A hydraulic ram raises a platform's scissor by turning a square cross tube, and a pair of levers links the two; 160 levers are needed a year. From the scissor's pivot, along its arm, the 100 × 100 mm tube (20 mm corner radius) is centred at 100 mm, and the ram's 40 mm pin lies 330 mm out and 70 mm below the arm's line, with a flange locked by one M8 bolt 30 mm from the pin's axis toward the pivot. The 53 mm wide ram eye runs between the two levers, each of which takes up to 85 kN, at 60° to the arm when folded and 24° when raised.

The force stays in one plane, so each lever is a flat plate: 15 mm S355, laser cut, with the pin hole reamed.

At the pin, 85 kN on 40 × 15 mm is 142 MPa of bearing pressure. The eye end has a 42 mm radius, which leaves 22 mm of steel round the hole.

Bending is worst with the arm folded. Just outside the tube the force acts on a lever of about 188 mm, giving 16 kN m. The plate is 170 mm deep there, so bending plus thrust comes to about 240 MPa, inside S355's yield.

A square window lets the plate slide over the tube and be welded all round, which spreads the torque over four sides. Mill tolerance lets a 100 mm side reach 100.8 mm, which is 0.4 mm too big to enter a 100.4 mm window, so this one is 101.2 mm wide. Round the narrowest tube, at 99.2 mm, that leaves 1 mm a side, which the fillet welds bridge. A side can also bulge, so the tube is measured across the middle of its sides before the plates are cut, and the window is widened if it would be less than 0.4 mm wider than the widest. A tapped M8 hole takes the bolt that stops the pin turning, so wear stays in the ram's replaceable bush.

CAD program (CadQuery, mm):

```python
"""Ram lever. The origin is the scissor's pivot; X runs out along the arm, and Y points down."""

import math
import cadquery as cq


def sin(angle):
    return math.sin(math.radians(angle))


def cos(angle):
    return math.cos(math.radians(angle))


TORQUE_TUBE = (100, 100, 10)
WINDOW_PLAY = 1.2  # the tube's side may be 0.8 over size, and needs 0.4 to slide
TORQUE_AT = 100
BIG_PIN = 40
LEVER = (330, 70)
LEVER_T = 15
KEEPER = 30


def hull(*circles):
    """The outline that a belt takes round circles (x, y, radius), given anticlockwise."""
    spans = []
    for (ax, ay, ra), (bx, by, rb) in zip(circles, circles[1:] + circles[:1]):
        out = math.degrees(math.atan2(by - ay, bx - ax) - math.acos((ra - rb) / math.hypot(bx - ax, by - ay)))
        spans.append((out, (ax + cos(out) * ra, ay + sin(out) * ra), (bx + cos(out) * rb, by + sin(out) * rb)))
    outline = cq.Workplane("XY").moveTo(*spans[-1][2])
    for (x, y, radius), (came, _, _), (out, end, to) in zip(circles, spans[-1:] + spans, spans):
        middle = came + (out - came) % 360 / 2
        outline = outline.threePointArc((x + cos(middle) * radius, y + sin(middle) * radius), end).lineTo(*to)
    return outline.close()


window = (
    cq.Workplane("XY")
    .box(TORQUE_TUBE[0] + WINDOW_PLAY, TORQUE_TUBE[1] + WINDOW_PLAY, 2 * LEVER_T)
    .edges("|Z")
    .fillet(2 * TORQUE_TUBE[2])
    .translate((TORQUE_AT, 0, 0))
)

lever = (
    hull((*LEVER, 42), (TORQUE_AT - 40, 40, 40), (TORQUE_AT - 40, -40, 40), (TORQUE_AT + 40, -40, 40))
    .extrude(LEVER_T / 2, both=True)
    .cut(window)
    .faces(">Z")
    .workplane(origin=(0, 0, 0))
    .pushPoints([LEVER])
    .hole(BIG_PIN)
    .pushPoints([(LEVER[0] - KEEPER, LEVER[1])])
    .hole(8)
)

result = lever
```
